A small pivot joins a swinging latch to the sheet cover of an outdoor meter box. It stays on the cover for life, and nobody may be able to undo it from outside while the box is sealed.

- Cover: 1.2 mm thick, with a hole of 4.3 that paint narrows to about 4.16.
- Latch: 1.5 thick, with a 6.2 hole, lying on the cover's front. It must turn by finger after assembly.
- Wave washer: 12 across, in front of the latch. At a working height of 0.8 it keeps the latch where it is put.
- Room in front: a fixed tongue begins 11 to the left of the pivot's axis, its top 7 below it.
- Room behind: a flange of the box begins 6 to one side of the axis, 0.5 behind the cover.
- Yearly need: 20,000, exposed to rain.

The joint must be tight on the cover yet loose on the latch, so the rivet has a shoulder. It is 6 mm across and 2.3 high: 1.5 for the latch and 0.8 for the wave washer. When the tail is upset, the shoulder takes the squeeze against the cover and the latch stays free, with 0.1 of play a side in its hole. That holds only if the squeeze is light: the shoulder is no thicker than the finished tail, and a straight press that spreads the one can swell the other until the latch binds. So the tail is formed by orbital riveting, which needs far less force, and the tool stops at the tail's height.

The 4 mm neck passes through the 1.2 sheet. Behind it the tail is upset to 6 across and 1.8 high, which overlaps the painted hole by 0.9 all round and stays 3 short of the box's flange. With no thread or drive, there is nothing to undo from the front.

The head is 12 across, so it covers the whole washer, and it stays 7 clear of the tongue's corner. Stainless 304 stands the rain uncoated and is ductile enough for cold heading and for upsetting the tail.

The part in FreeCAD (millimetres):

```python
"""Rivet."""

import FreeCAD as App
import Part
from FreeCAD import Vector

T = 1.2
LATCH_T = 1.5
RIVET_D, SHOULDER_D, SHOULDER_H, RIVET_HEAD, RIVET_TAIL = 4, 6, LATCH_T + 0.8, (12, 2), (6, 1.8)
POINT = 0.6
tail = RIVET_TAIL

shoulder = Part.makeCylinder(SHOULDER_D / 2, SHOULDER_H)

head = Part.makeCylinder(RIVET_HEAD[0] / 2, RIVET_HEAD[1], Vector(0, 0, SHOULDER_H))
top = SHOULDER_H + RIVET_HEAD[1]
rim = [e for e in head.Edges if abs(e.CenterOfMass.z - top) < 0.001]
head = head.makeChamfer(POINT, rim)

shank = Part.makeCylinder(RIVET_D / 2, T, Vector(0, 0, -T))
tail_end = Part.makeCylinder(tail[0] / 2, tail[1], Vector(0, 0, -T - tail[1]))

result = shoulder.multiFuse([head, shank, tail_end]).removeSplitter()
Part.show(result)
```
